Where the power lead enters a motor, a plastic hood is screwed to a flat on the aluminium housing. Seal that joint to IP54, and protect four 2.3 mm cores from the edge of the hole they pass through.

z = 0 is the housing's flat; x runs along the motor. The hole is a round-ended slot, 18 mm in y and 7 mm in x, centred at the origin. The wall is 2 mm thick at the slot's middle and 3.1 mm at its ends. At x = -7.9 the housing ends and a casting carries on flush.

The hood's foot is 16.8 mm in x and 32 mm in y, its corners cut from (8.4, 11.6) to (3.4, 16). Two bosses under it, 4 mm across at y = ±13.6, rest on the housing and leave a gap of 1.0 mm. The M2 screws through them enter tapped holes that open into the motor; an adhesive patch on each screw seals its thread.

The housing reaches 105 °C. 20,000 a year.

Two jobs at one hole suggest one piece: a flat seal with a collar that hangs into the slot. At 105 °C I choose silicone, pressed in a mould; a die-cut sheet could not have the collar.

The flat is 1.3 mm thick. The hood's bosses stop at 1.0 mm, so it is squeezed by 23% however hard the screws are turned. It follows the foot's outline and stands 0.2 mm outside it all round. Two 4 mm holes let the bosses through; the collar, in the slot, holds it in place while the hood goes on.

The collar is 17.9 x 6.9 mm, 0.05 mm a side smaller than the slot, with a 0.8 mm wall. That leaves 16.3 x 5.3 mm for the cores. Its lower end follows the housing's bore, 76 mm across, and stands 0.2 mm past the wall's inner edge all round: it is 2.2 mm deep at the middle and 3.3 mm at the slot's ends. A collar 2.2 mm deep all round would leave up to 0.9 mm of the wall bare at the ends, and the cores could rub on its edge there.

The part in CadQuery (millimetres):

```python
"""Hood gasket."""

import cadquery as cq

LEAD_SLOT = (18, 7)  # under the hood
HOOD_GASKET = 1.3
HOOD_FOOT = [(-8.4, 11.6), (-3.4, 16), (3.4, 16), (8.4, 11.6)]
HOOD_SCREW_Y = 13.6
COLLAR = 0.8
HOOD_COLLAR = 3.3  # at the slot's ends; the bore's curve leaves 2.2 at the middle
HALF, BORE = 40, 76  # the housing's flat, from the motor's axis, and its bore
COLLAR_PAST = 0.2  # the collar ends so far inside the bore
FOOT_STOP = 4  # a boss round each screw limits the gasket's squeeze


def both_sides(half):
    """An outline from its half above the x axis, counter-clockwise."""
    return [(x, -y) for x, y in half] + half[::-1]


def foot(half, height, grow=0.0):
    """The plate of a cable exit."""
    outline = cq.Workplane("XY").polyline(both_sides(half)).close()
    if grow:
        outline = outline.offset2D(grow, "intersection")
    return outline.extrude(height).edges("|Z").fillet(1.2 + grow)


plate = foot(HOOD_FOOT, HOOD_GASKET, grow=0.2)

collar_length, collar_width = LEAD_SLOT[0] - 0.1, LEAD_SLOT[1] - 0.1
collar = cq.Workplane("XY").slot2D(collar_length, collar_width, 90).extrude(-HOOD_COLLAR)

# The collar's lower end follows the bore
bore = (
    cq.Workplane("YZ", origin=(0, 0, -HALF))
    .circle(BORE / 2 - COLLAR_PAST)
    .extrude(LEAD_SLOT[1] / 2, both=True)
)

openings = (
    cq.Workplane("XY")
    .slot2D(collar_length - 2 * COLLAR, collar_width - 2 * COLLAR, 90)
    .pushPoints([(0, HOOD_SCREW_Y), (0, -HOOD_SCREW_Y)])
    .circle(FOOT_STOP / 2)
    .extrude(HOOD_COLLAR, both=True)
)

result = plate.union(collar).cut(bore).cut(openings)
```
